When a toy robot's motor reverses, a loose gear has to swing over from one mesh to another. This part carries that gear. Datum: the pivot, a fixed 1 mm steel pin, at the housing's support face; heights run from there.

The driving pinion turns on the same pin, and its plain 2.3 mm end begins 5.2 mm up. The carried gear is 4.6 mm across and 4.2 mm wide; its axis is 3.58 mm from the pivot and its lower face must lie 4.0 mm up. It turns on a headed 1 mm pin, 9.5 mm long under the head, with a spring between head and gear that must be 2.2 mm long when fitted. A 10.6 mm gear, 6.6 mm from the pivot, has its lower face 3.9 mm up.

The arm swings 144° between two ribs that lie below that gear and stop it at its outer end. Tooth forces stay under 3 N. Greased, indoors. 100,000 a year.

The arm has to swing freely on one pin and hold another one firmly. Acetal does both: it slides on steel and grips a pressed pin. It is moulded in one piece.

The body is a 2.4 mm wide bar, 3.6 mm thick, that stays 0.2 mm below the large gear. Only a 2.3 mm column rises round the pivot, up to 5.1 mm. It passes the carried gear's teeth by 0.12 mm and the large gear's by about 0.15 mm, so it can't be thicker. It also makes the pivot bore 5 mm long, which keeps the arm from tilting. That bore is 1.05 mm.

At the outer end the bar widens to 2.9 mm round the gear's pin. The hole there is 0.97 mm and 3.1 mm deep from a raised seat. The pin is pressed to its floor, so 9.5 − 3.1 − 4.2 leaves exactly 2.2 mm for the spring. The seat, 0.3 mm high, keeps the gear's teeth off the bar.

CAD program (FreeCAD, mm):

```python
"""Swing arm. A spring presses the carried gear on its seat, and that friction drags the arm the way the driving pinion turns.
The pivot is the z axis, and z = 0 lies 7.3 mm above the housing's support face."""

import math
import FreeCAD as App
import Part
from FreeCAD import Vector

PLAY = 0.1
GEAR_PLAY = 0.05
PRESSED = 0.03
MODULE = 0.3
PRESSURE = math.radians(20)
PINION = (10, 0.35)  # count, shift
IDLER = (13, 0.15)
SUN_STUB = -2.1
SWING_X = (-3.3, 0.9)
SWING_ARM_X = (-7.2, -3.6)
PIN_D = 1
PIN_BOSS_D = 2.9
SWING_PIN = 9.5
PIN_SEAT_D = 2.3
SWING_HUB_D = 2.4
DRAG_FITTED = 2.2


def involute(angle):
    return math.tan(angle) - angle


def centres(gear, other):
    """How far apart two shifted gears run."""
    count, shift = gear[0] + other[0], gear[1] + other[1]
    angle = PRESSURE
    wanted = involute(PRESSURE) + 2 * math.tan(PRESSURE) * shift / count
    for _ in range(6):
        angle -= (involute(angle) - wanted) / math.tan(angle) ** 2
    return MODULE * count / 2 * math.cos(PRESSURE) / math.cos(angle)


SWING_R = centres(PINION, IDLER)
SWING_PIN_X = SWING_X[1] + DRAG_FITTED


def arm_profile(z):
    """The hub's end, running straight into the round boss for the pin."""
    hub, boss = SWING_HUB_D / 2, PIN_BOSS_D / 2
    x = SWING_R - math.sqrt(boss ** 2 - hub ** 2)
    hub_low, hub_high = Vector(0, -hub, z), Vector(0, hub, z)
    boss_low, boss_high = Vector(x, -hub, z), Vector(x, hub, z)
    return Part.Face(Part.Wire([
        Part.LineSegment(hub_low, boss_low).toShape(),
        Part.Arc(boss_low, Vector(SWING_R + boss, 0, z), boss_high).toShape(),
        Part.LineSegment(boss_high, hub_high).toShape(),
        Part.Arc(hub_high, Vector(-hub, 0, z), hub_low).toShape(),
    ]))


def led_in(d, deep, at, way, lead):
    """A hole along an axis, with a lead-in where the axis starts."""
    hole = Part.makeCylinder(d / 2, deep, at, way)
    return hole.fuse(Part.makeCone(d / 2 + lead, d / 2, lead, at, way))


def running_bore(z0, z1):
    """For the pivot, with a lead-in at each end."""
    r, lead = (PIN_D + GEAR_PLAY) / 2, 0.2
    bore = Part.makeCylinder(r, z1 - z0, Vector(0, 0, z0))
    return bore.multiFuse([
        Part.makeCone(r + lead, r, lead, Vector(0, 0, z0)),
        Part.makeCone(r, r + lead, lead, Vector(0, 0, z1 - lead)),
    ])


(bottom, top), seat = SWING_ARM_X, SWING_X[0]
arm = arm_profile(bottom).extrude(Vector(0, 0, top - bottom))
arm = arm.multiFuse([
    Part.makeCylinder(PIN_SEAT_D / 2, SUN_STUB - PLAY - top, Vector(0, 0, top)),
    Part.makeCylinder(PIN_SEAT_D / 2, seat - top, Vector(SWING_R, 0, top)),
]).removeSplitter()
arm = arm.cut(running_bore(bottom, SUN_STUB - PLAY))
arm = arm.cut(led_in(PIN_D - PRESSED, seat - SWING_PIN_X + SWING_PIN, Vector(SWING_R, 0, seat), Vector(0, 0, -1), 0.2))  # its floor sets the spring's length

result = arm.removeSplitter()
Part.show(result)
```
